Lower deck of an indoor quadcopter, 100 a year; millimetres from its middle, front at −y. Four motors at (±49.5, ±49.5), each on four M2 screws on a 12 circle round a 4.2 pilot, blow through 81 duct seats with a key 2.4 wide out to radius 41.5, at 28° front left, then clockwise 58, −152 and −122°; M3 screws: (±81, ±81), (±49.5, 0), (0, −67), (0, 60.5) and a 30.5 square; M2: (±6.5, −79.5), (23.5, 5), (42.5, −5); power inlet (−32, −5): M2.5 screws 20.5 apart, cups 7.2 apart; 1 mm panels' tabs, 4 long: (±10, −90.3), (±10, −80.3), (±12.6, −88.5), (±28.4, −88.5), 11 long: (±46, 0); 2 mm pegs: (±8, 64.2); plugs pass at (0, −59), (30, 3), a 16 mm strap at x ±17.6. Landings put 120 N on each motor's place, a snagged foot 1 N m, and blades 22 higher have 1.4 side room; they turn at 24,000 rpm in a hover and 40,000 at full throttle, 45,000 on a fresh battery.

Stiffness under the motors rules here, because the blades have only 1.4 mm. I rout the plate from 3 mm FR4 and paint it. Three 4.5 mm spokes run from a 19.5 mm pad to each rim and leave the rest of the opening to the air.

A landing gives each spoke 40 N. Over 31 mm, held at both ends, that is 40 x 31 / 2 = 620 N mm on 6.75 mm³, about 92 MPa against 400. For the snagged foot I estimate 80 N m/rad: 0.0125 rad, or 0.3 mm at the blades. Sheet of 1.6 mm would tilt 6.6 times as far and let them strike.

The motors' whirl sets the thickness. On spokes of 2.4 mm it would lie at 40,000 rpm, which is the speed of full throttle, and a fresh battery would drive the blades on through it to 45,000, so that they might strike there. Sheet of 3 mm lifts the whirl to 40,000 x (3 / 2.4)^1.5 = 56,000 rpm, a quarter above the fastest, and weighs 15 g more. The M2 screws at (23.5, 5) and (42.5, −5) are 8 mm long, for 6 mm would end 0.2 mm short in their lock nuts. The motors' screws are 8 mm too, for 10 mm would reach the windings; they bite 1.5 mm, and their 0.15 N m puts 375 N on about 4.7 mm² of aluminium thread, 80 MPa, which it bears.

Fillets of 4.5 mm at the pad and 6.5 mm at the rim ease the spokes' ends. The rims are 4.5 mm wide and form the outline. Panel slots are 0.3 mm wider than the panels, with 0.55 mm corners for the cutter. A small notch in each opening's edge takes the duct's key.

The part in CadQuery (millimetres):

```python
"""Bottom plate."""

import math

import cadquery as cq

MOTOR_XY = 49.5  # a square with a diagonal of 140
BOTTOM_T = 3  # the spokes hold a motor with 80 N m a radian, which puts its whirl at 56,000 rpm, a quarter above the 45,000 of a fresh battery
RIM_R = 45
OPENING_D = 81
CORNER_R = 28.5
WAIST_R = 6.5
TAIL_R = 14
SPOKES = 3
SPOKE_W = 4.5
PAD_FILLET = 4.5
RIM_FILLET = 6.5
PAD_D = 19.5
PAD_HOLE_D = 4.5
CORNER_POST_XY = 81
FRONT_POST_Y = -67
REAR_POST_Y = 60.5
M2_CLEAR = 2.2
M2_5_CLEAR = 2.7
M3_CLEAR = 3.2
PANEL_T = 1
TAB_L = 4
SLOT_PLAY = 0.3  # takes the sheet's tolerance, the cutter's and two coats of paint
SLOT_RUNOUT = 0.9  # a slot is longer than its tab by its round corners
CUTTER_R = 0.55  # corners of slots
CHEEK_TABS_Y = [-90.3, -80.3]
SIDE_X = 46
SIDE_TAB_L = 11
DUCT_BORE = 79
DUCT_WALL = 1.4
DUCT_LUG_ANGLE = 43  # of the duct's key, from the spoke that carries the wires
DUCT_KEY = (0.6, 2.4)  # how far it stands out of the duct's wall, and its width
MOTOR_PCD = 12
ROTORS = [("front right", 1, -1, 1, 100), ("rear right", 1, 1, -1, 114), ("rear left", -1, 1, 1, 46), ("front left", -1, -1, -1, 133)]
CAMERA_W = 19  # micro camera case, M2 side holes
PRINT_PLAY = 0.3
LIGHT_X = 20.5
LIGHT_Y = -88.5
LIGHT_W = 19.8
MOUNT_Y = (52, 65.2)
MOUNT_WALL = 2
PEG_X = 8
STACK_PITCH = 30.5  # standard flight stack, M3
FLOW_Y = -79.5
FLOW_SCREW_X = 6.5
FLOW_SLOT_Y = -59
PLUG_SLOT = (7.5, 3.5)  # passes a JST SH plug
VIDEO_X = 33
VIDEO_SCREWS = [(-9.5, 5), (9.5, -5)]  # in two opposite corners
VIDEO_SOCKET_XY = (-3, 3)  # on its back, through the plate
BATTERY_SIZE = (34, 88, 26)  # a flat 4S 1500 mAh pack, which leaves the feet their stroke
STRAP_T = 1.2
STRAP_SLOT = (18, 2.2)
XT60_X = -32
XT60_Y = -5
XT60_PITCH = 7.2  # XT60 pins
XT60_SLOT_W = 5  # passes the solder cups
XT60_SCREWS = 20.5
HALF = MOTOR_XY + RIM_R
DUCT_R = DUCT_BORE / 2 + DUCT_WALL
CHEEK_X = (CAMERA_W + PANEL_T) / 2
LIGHT_TABS = [side * (LIGHT_W - TAB_L) / 2 for side in (-1, 1)]
PEG_Y = MOUNT_Y[1] - MOUNT_WALL / 2
POSTS = [(x * CORNER_POST_XY, y * CORNER_POST_XY) for x in (-1, 1) for y in (-1, 1)] + [(-MOTOR_XY, 0), (MOTOR_XY, 0), (0, FRONT_POST_Y)]
FRAME_SCREWS = POSTS + [(0, REAR_POST_Y)]
STACK_HOLES = [(x * STACK_PITCH / 2, y * STACK_PITCH / 2) for x in (-1, 1) for y in (-1, 1)]
XT60_HOLES = [(XT60_X + side * XT60_SCREWS / 2, XT60_Y) for side in (-1, 1)]
FLOW_HOLES = [(side * FLOW_SCREW_X, FLOW_Y) for side in (-1, 1)]
VIDEO_HOLES = [(VIDEO_X + x, y) for x, y in VIDEO_SCREWS]
VIDEO_PLUG_XY = (VIDEO_X + VIDEO_SOCKET_XY[0], VIDEO_SOCKET_XY[1])


def polar(radius, angle):
    return (radius * math.cos(math.radians(angle)), radius * math.sin(math.radians(angle)))


def diagonal(x, y):
    """The angle from the middle of the craft to the motor on that side."""
    return y * (90 - 45 * x)


def motor_place(rotor):
    """On a rotor's axis, with +x along the spoke that carries the wires."""
    _, x, y, sense, _ = rotor
    return cq.Location((x * MOTOR_XY, y * MOTOR_XY, 0), (0, 0, 1), diagonal(x, y) - sense * 360 / SPOKES)


MOTOR_HOLES = [polar(MOTOR_PCD / 2, 45 + 90 * k) for k in range(4)]


def slots(points, width, length):
    """Cutters for slots with round corners."""
    slot = cq.Workplane().rect(width, length).extrude(BOTTOM_T).edges("|Z").fillet(CUTTER_R).val()
    return cq.Workplane().pushPoints(points).eachpoint(lambda loc: slot.moved(loc))


def plate_blank():
    """The outline, the screw holes and the slots that both plates share."""
    front, rear = cq.Vector(MOTOR_XY, -MOTOR_XY), cq.Vector(MOTOR_XY, MOTOR_XY)
    waist = cq.Vector(MOTOR_XY + math.sqrt((RIM_R + WAIST_R) ** 2 - MOTOR_XY**2), 0)
    tail = cq.Vector(0, MOTOR_XY + math.sqrt((RIM_R + TAIL_R) ** 2 - MOTOR_XY**2))
    front_waist, rear_waist, rear_tail = (axis + (notch - axis).normalized() * RIM_R for axis, notch in ((front, waist), (rear, waist), (rear, tail)))
    slot_w = PANEL_T + SLOT_PLAY
    sides = (-1, 1)
    return (
        cq.Workplane()
        .moveTo(0, -HALF)
        .lineTo(HALF - CORNER_R, -HALF)
        .tangentArcPoint((HALF, CORNER_R - HALF), relative=False)
        .lineTo(HALF, -MOTOR_XY)
        .tangentArcPoint(front_waist, relative=False)
        .tangentArcPoint(rear_waist, relative=False)
        .tangentArcPoint((HALF, MOTOR_XY), relative=False)
        .lineTo(HALF, HALF - CORNER_R)
        .tangentArcPoint((HALF - CORNER_R, HALF), relative=False)
        .lineTo(MOTOR_XY, HALF)
        .tangentArcPoint(rear_tail, relative=False)
        .tangentArcPoint(tail - cq.Vector(0, TAIL_R), relative=False)
        .mirrorY()
        .extrude(BOTTOM_T)
        .pushPoints(FRAME_SCREWS)
        .circle(M3_CLEAR / 2)
        .cutThruAll()
        .cut(slots([(side * CHEEK_X, y) for side in sides for y in CHEEK_TABS_Y], slot_w, TAB_L + SLOT_RUNOUT))
        # a cheek's slot and a light's meet in an L
        .cut(slots([(side * (CHEEK_X + (TAB_L - slot_w) / 2), LIGHT_Y) for side in sides], TAB_L, slot_w))
        .cut(slots([(side * LIGHT_X + x, LIGHT_Y) for side in sides for x in LIGHT_TABS], TAB_L + SLOT_RUNOUT, slot_w))
        .cut(slots([(side * SIDE_X, 0) for side in sides], slot_w, SIDE_TAB_L + SLOT_RUNOUT))
        .cut(slots([(side * PEG_X, PEG_Y) for side in sides], MOUNT_WALL + 2 * PRINT_PLAY, MOUNT_WALL + 2 * PRINT_PLAY))
    )


def spoked_opening():
    """The three windows between a motor's pad and its rim."""
    return (
        cq.Workplane()
        .circle(OPENING_D / 2)
        .circle(PAD_D / 2)
        .extrude(BOTTOM_T)
        .polarArray(OPENING_D / 2 + SPOKE_W, 0, 360, SPOKES)
        .rect(OPENING_D, SPOKE_W)
        .cutThruAll()
        .edges("|Z")
        .filter(lambda e: math.hypot(e.Center().x, e.Center().y) < PAD_D)
        .fillet(PAD_FILLET)
        .edges("|Z")
        .filter(lambda e: math.hypot(e.Center().x, e.Center().y) > PAD_D)
        .fillet(RIM_FILLET)
    )


# the notch for the duct's key
notch = slots([(DUCT_R + DUCT_KEY[0] + PRINT_PLAY - DUCT_WALL, 0)], 2 * DUCT_WALL, DUCT_KEY[1] + 2 * PRINT_PLAY)
motor_cuts = (
    spoked_opening()
    .union(notch.rotate((0, 0, 0), (0, 0, 1), DUCT_LUG_ANGLE))
    .union(cq.Workplane().circle(PAD_HOLE_D / 2).extrude(BOTTOM_T))
    .union(cq.Workplane().pushPoints(MOTOR_HOLES).circle(M2_CLEAR / 2).extrude(BOTTOM_T))
)

plate = plate_blank()
for rotor in ROTORS:
    plate = plate.cut(cq.Workplane(obj=motor_cuts.val().moved(motor_place(rotor))))

plate = (
    plate.rarray(BATTERY_SIZE[0] + STRAP_T, 1, 2, 1)
    .slot2D(*STRAP_SLOT, 90)
    .cutThruAll()
    .pushPoints([(XT60_X, XT60_Y)])
    .slot2D(XT60_PITCH + XT60_SLOT_W, XT60_SLOT_W)
    .cutThruAll()
    .pushPoints([(0, FLOW_SLOT_Y)])
    .slot2D(*PLUG_SLOT)
    .cutThruAll()
    .pushPoints([VIDEO_PLUG_XY])
    .slot2D(*PLUG_SLOT, 90)
    .cutThruAll()
    .pushPoints(STACK_HOLES)
    .circle(M3_CLEAR / 2)
    .cutThruAll()
    .pushPoints(XT60_HOLES)
    .circle(M2_5_CLEAR / 2)
    .cutThruAll()
    .pushPoints(FLOW_HOLES + VIDEO_HOLES)
    .circle(M2_CLEAR / 2)
    .cutThruAll()
)

result = plate
```
